This is the outer wall of a side locker on a tracked carrier, with the doorway in it. The locker is a steel tub, open toward you. Measure x forward and z up from the tub's lower rear corner. Its outline runs through (-103, 192), (0, 0), (190, 0), (247, 33) and (247, 192). The locker's 4 mm top plate lies on the tub's upper edges, from z 192 to 196.

A flat door covers x 6 to 235 and z 10 to 188 on your outer face, less a lower front corner cut off from (180, 10) to (235, 44). Its hinge needs two M5 threads at x -10, z 84 and 114. The hinge's nuts behind the door sit at x 20, at the same heights, and swing out with it. The latch body fills x 137 to 213, z 82 to 116. Its tongue reaches x 225 when shut and 211 when open, and must catch behind your plate; its catching face lies 8.5 mm behind your outer face.

A track turns behind the locker, 210 mm in radius about (-265, -42). Brushwood and kerbs will knock this wall. Make 80 a year.

Knocks and hinge threads both call for thick plate, so this is 8 mm S355, laser cut and welded to the tub's edge. The M5 threads get 8 mm of depth without nuts. Along the bottom the plate stands 5 mm past the tub, which leaves a ledge for the weld. Beside the tub's sloping lower front corner the outline turns at (192, -5) and (235, 20), which gives 5 mm there too. With these corners further back, at (185, -5) and (225, 20), the ledge would shrink to 0.4 mm, too little for a fillet weld.

The doorway runs from x 14 to 216 and z 21 to 177. The door therefore overlaps it by 8 mm at the hinge, 19 mm at the latch and 11 mm above and below. The latch's tongue catches 9 mm behind the front edge and clears it by 5 mm when drawn back. A notch in the doorway's rear edge, out to x 1, lets the hinge's nuts swing through. It reaches 5 mm past the door's edge, and there the hinge itself covers it.

The sloping rear edge passes the track with 37 mm of air. Ahead of the tub the plate runs on to a rounded nose with an eye in it.

The part in CadQuery (millimetres):

```python
"""Wing plate, drawn flat: x is the brief's x plus 1015, y is the brief's z plus 252, and z runs through the thickness."""

import cadquery as cq

BOTH = (-1, 1)  # below, above
LOCKER = [(912, 444), (1015, 252), (1205, 252), (1262, 285), (1262, 444)]
LOCKER_T = 4
WING_T = 8
DOOR_X = (1021, 1250)
DOOR_Z = (262, 440)
DOOR_MID = sum(DOOR_Z) / 2
HINGE_HOLE = 15


def outline(points, r):
    """A polygon with rounded corners; a third number is that corner's own radius."""
    corners = [p[:2] for p in points]
    s = cq.Sketch().polygon(corners + corners[:1])
    for p in points:
        radius = p[2] if len(p) > 2 else r
        s = s.vertices(cq.selectors.NearestToPointSelector((p[0], p[1], 0))).fillet(radius).reset()
    return s


top = LOCKER[0][1] + LOCKER_T + 2
edge = outline([(902, top, 4), (1010, 247), (1207, 247), (1250, 272, 30), (1322, 292, 22), (1346, 362, 25), (1280, 408, 20), (1286, top, 4)], 10)  # 5 past the tub's bottom and its lower front slope, for the weld
relief = [(x, DOOR_MID + dz, 3) for x, dz in ((1029, 23), (1016, 23), (1016, -23), (1029, -23))]  # for the hinge's nuts
opening = outline([(1029, 273), (1190, 273), (1231, 300), (1231, 429), (1029, 429), *relief], 8)
eye = outline([(1274, 304), (1308, 311), (1322, 354), (1274, 384)], 11)

openings = cq.Workplane("XY").placeSketch(opening, eye).extrude(WING_T)
hinge_holes = (
    cq.Workplane("XY")
    .pushPoints([(DOOR_X[0] - 1 - HINGE_HOLE, DOOR_MID + s * HINGE_HOLE) for s in BOTH])
    .circle(5 / 2)
    .extrude(WING_T)
)

result = cq.Workplane("XY").placeSketch(edge).extrude(WING_T).cut(openings).cut(hinge_holes)
```
